- Holds the baffle in the centre of a water nozzle's mouth.
- Datum: front face of the carrier hub, x = 0, forward positive.
- Carrier hub: 17 mm across, 28 mm long, threaded M10 × 1.5 right through.
- The carrier is pressed into the nozzle body from behind. The body's 50 mm bore surrounds the rod up to x 71.5, then widens to the mouth at x 78.
- Baffle: its rear face, 14 mm across, must stand at x 63.4. From that face an 11 mm socket runs 32.6 mm forward. An M6 screw from the front clamps it; the screw's tip reaches back to x 80.6.
- Water at 1.2 MPa pushes the 60 mm baffle forward with at most 3.4 kN.
- The baffle must stay central, or the jet becomes uneven.
- It stands in fast water, and must come out with hand tools.
- One per nozzle, 1,000 a year.

The water tries to pull this rod out of its hub, so tension at the thread governs. The smallest section is the 7.8 mm thread relief: 3400 N / 47.8 mm² = 71 MPa, which stainless 304 carries easily without coating.

Bright 14 mm bar matches the baffle's rear face, so the water meets no step, and only the ends need turning. The M10 end reaches 22 mm into the hub, and the shoulder in front of it sets the length: 63.4 mm to the next shoulder, where the baffle seats.

From there a 10.94 mm pilot runs 29.6 mm into the socket. The long, close fit keeps the baffle central, and 3 mm remains free at the end, so the screw clamps the shoulder and not the tip. The M6 thread is 17 mm deep. Two flats, 12 mm apart, take a spanner, but only on the bench, as none reaches them inside the 50 mm bore. To remove the rod, take off the baffle and the nozzle body, drive rod and carrier out to the rear with a mallet and a soft drift, then unscrew the rod.

The model, in FreeCAD:

```python
"""Stem. It stands along z, forward up; the carrier hub's front face, x = 0 in the brief, is at z = 137."""

import math
import FreeCAD as App
import Part
from FreeCAD import Vector

BORE = 50  # 2 inch waterway
ELBOW_END = 108
BODY_X1 = 215
BODY_LIP_D = 63
SPIDER_X = ELBOW_END + 1
SPIDER_L = 28
MOUTH_ANGLE, BAFFLE_ANGLE, JET_GAP = 45, 55, 2.1
MOUTH_SLOPE, BAFFLE_SLOPE = math.tan(math.radians(MOUTH_ANGLE)), math.tan(math.radians(BAFFLE_ANGLE))
BODY_CONE_X = BODY_X1 - (BODY_LIP_D - BORE) / 2 / MOUTH_SLOPE
BAFFLE_D = 60
BAFFLE_TAIL_D = 14
STEM_D, STEM_THREAD_D, STEM_THREAD_L, STEM_PILOT_D, STEM_END, STEM_TAP = 14, 10, 22, 11, 230, 17


def outline(points):
    """A flat face through the corners; they are radius and height of a turned piece."""
    corners = [Vector(r, 0, z) for r, z in points]
    return Part.Face(Part.makePolygon(corners + corners[:1]))


def drilled(shape, z, d, depth):
    """Cuts a hole from height z, downwards."""
    return shape.cut(Part.makeCylinder(d / 2, depth, Vector(0, 0, z - depth)))


def tapped(shape, z, d, pitch, depth):
    """Cuts a blind thread, and its core hole 1.5 pitches and a little further."""
    shape = drilled(shape, z, d, depth)
    return drilled(shape, z, round(d - pitch, 1), depth + 1.6 * pitch)


SPIDER_END = SPIDER_X + SPIDER_L


def baffle_cone(radius):
    rim = BODY_CONE_X + (BAFFLE_D - BORE) / 2 / MOUTH_SLOPE + JET_GAP / math.sin(math.radians(MOUTH_ANGLE))
    return rim - (BAFFLE_D / 2 - radius) / BAFFLE_SLOPE


BAFFLE_X0 = round(baffle_cone(BAFFLE_TAIL_D / 2), 1)
STEM_RELIEF_D, STEM_RELIEF_W = 7.8, 3
STEM_TAIL = [
    (STEM_THREAD_D / 2 - 1, SPIDER_END - STEM_THREAD_L),
    (STEM_THREAD_D / 2, SPIDER_END - STEM_THREAD_L + 1),
    (STEM_THREAD_D / 2, SPIDER_END - STEM_RELIEF_W),
    (STEM_RELIEF_D / 2, SPIDER_END - STEM_RELIEF_W),
    (STEM_RELIEF_D / 2, SPIDER_END),
    (STEM_D / 2, SPIDER_END),
]
STEM_HEAD = [
    (STEM_D / 2, BAFFLE_X0),
    (STEM_PILOT_D / 2 - 0.03, BAFFLE_X0),
    (STEM_PILOT_D / 2 - 0.03, STEM_END - 0.5),
    (STEM_PILOT_D / 2 - 0.53, STEM_END),
]
STEM_FLATS, STEM_FLATS_X, STEM_FLATS_L = 12, 186, 10  # for a spanner

profile = outline([(0, STEM_TAIL[0][1]), *STEM_TAIL, *STEM_HEAD, (0, STEM_END)])
stem = profile.revolve(Vector(0, 0, 0), Vector(0, 0, 1), 360)
stem = tapped(stem, STEM_END, 6, 1, STEM_TAP)
for x in (STEM_FLATS / 2, -STEM_FLATS / 2 - STEM_D):
    corner = Vector(x, -STEM_D / 2, STEM_FLATS_X - STEM_FLATS_L / 2)
    stem = stem.cut(Part.makeBox(STEM_D, STEM_D, STEM_FLATS_L, corner))

result = stem
Part.show(result)
```
